Two of a drone's four propellers turn clockwise seen from above, and each is held down by one of these nuts. Owners will undo them at home to change a broken blade.

Requirements, with heights in mm from the top of the washer under the nut:
- Stud: M5 x 0.8, left-hand, standing 6 high, with its last 0.5 chamfered.
- Washer: 10 outside, 5.3 bore, on a nylon hub 14.5 across.
- Load: 5.8 N of lift, at 9,000 rpm.
- No special spanner; something found in any household must do.
- It must be told at a glance from the right-hand nuts on the other two rotors.
- Nothing sharp on top, where fingers reach.
- Outdoor use; 60,000 a year.

At 9,000 rpm an off-centre nut shakes the aircraft, so I keep it round and turn it from 6061 aluminium, which is light. Black anodising marks the left-hand thread.

The flange is 12.5 mm across, so it covers the 10 mm washer and stays inside the hub. From there the nut tapers to a 10.6 mm body. The thread is 7.5 mm deep and takes the whole stud; 5.5 mm of full thread is nearly seven turns, ample for 5.8 N. The core hole runs on to 11 mm, so the tap has room.

Instead of a hexagon there is a 2 mm cross hole for a thin nail or rod. Its centre is at 9.5 mm, so its lower edge, at 8.5, clears both the thread and the stud's tip. The top closes in a curved nose with a rounded tip, 18.7 mm high in all, which covers the stud's end.

The model, in FreeCAD:

```python
"""Black nut."""

import math
import FreeCAD as App
import Part
from FreeCAD import Vector

STUD_D = 5
STUD_PITCH = 0.8
NUT_D, NUT_FLANGE, SPINNER_D, SPINNER_SPAN, SPINNER_OGIVE = 12.5, 2.5, 10.6, (5, 11), (9, 50)  # ogive: radius, degrees
NUT_THREAD, NUT_DRILLED, TOMMY_D, TOMMY_Z = 7.5, 11, 2, 9.5


def tan(degrees):
    return math.tan(math.radians(degrees))


def turned(point, degrees):
    c, s = math.cos(math.radians(degrees)), math.sin(math.radians(degrees))
    return (point[0] * c - point[1] * s, point[0] * s + point[1] * c)


def arc_point(centre, radius, degrees):
    x, z = turned((radius, 0), degrees)
    return Vector(centre[0] + x, 0, centre[1] + z)


OGIVE_CENTRE = SPINNER_D / 2 - SPINNER_OGIVE[0]
OGIVE_END = arc_point((OGIVE_CENTRE, SPINNER_SPAN[1]), *SPINNER_OGIVE)
TIP_R = OGIVE_END.x / math.cos(math.radians(SPINNER_OGIVE[1]))
NUT_H = SPINNER_SPAN[1] - OGIVE_CENTRE * tan(SPINNER_OGIVE[1]) + TIP_R

radius, core = SPINNER_D / 2, (STUD_D - STUD_PITCH) / 2
points = [Vector(x, 0, z) for x, z in (
    (radius, SPINNER_SPAN[1]), (radius, SPINNER_SPAN[0]), (NUT_D / 2, NUT_FLANGE), (NUT_D / 2, 0), (STUD_D / 2, 0), (STUD_D / 2, NUT_THREAD), (core, NUT_THREAD),
    (core, NUT_DRILLED), (0, NUT_DRILLED + core * tan(20)), (0, NUT_H))]
tip = Part.Arc(points[-1], arc_point((0, NUT_H - TIP_R), TIP_R, (90 + SPINNER_OGIVE[1]) / 2), OGIVE_END)
ogive = Part.Arc(OGIVE_END, arc_point((OGIVE_CENTRE, SPINNER_SPAN[1]), SPINNER_OGIVE[0], SPINNER_OGIVE[1] / 2), points[0])
profile = Part.Wire(Part.makePolygon(points).Edges + [tip.toShape(), ogive.toShape()])
nut = Part.Face(profile).revolve(Vector(0, 0, 0), Vector(0, 0, 1), 360)

# for a tommy bar
nut = nut.cut(Part.makeCylinder(TOMMY_D / 2, NUT_D, Vector(-NUT_D / 2, 0, TOMMY_Z), Vector(1, 0, 0)))

result = nut
Part.show(result)
```
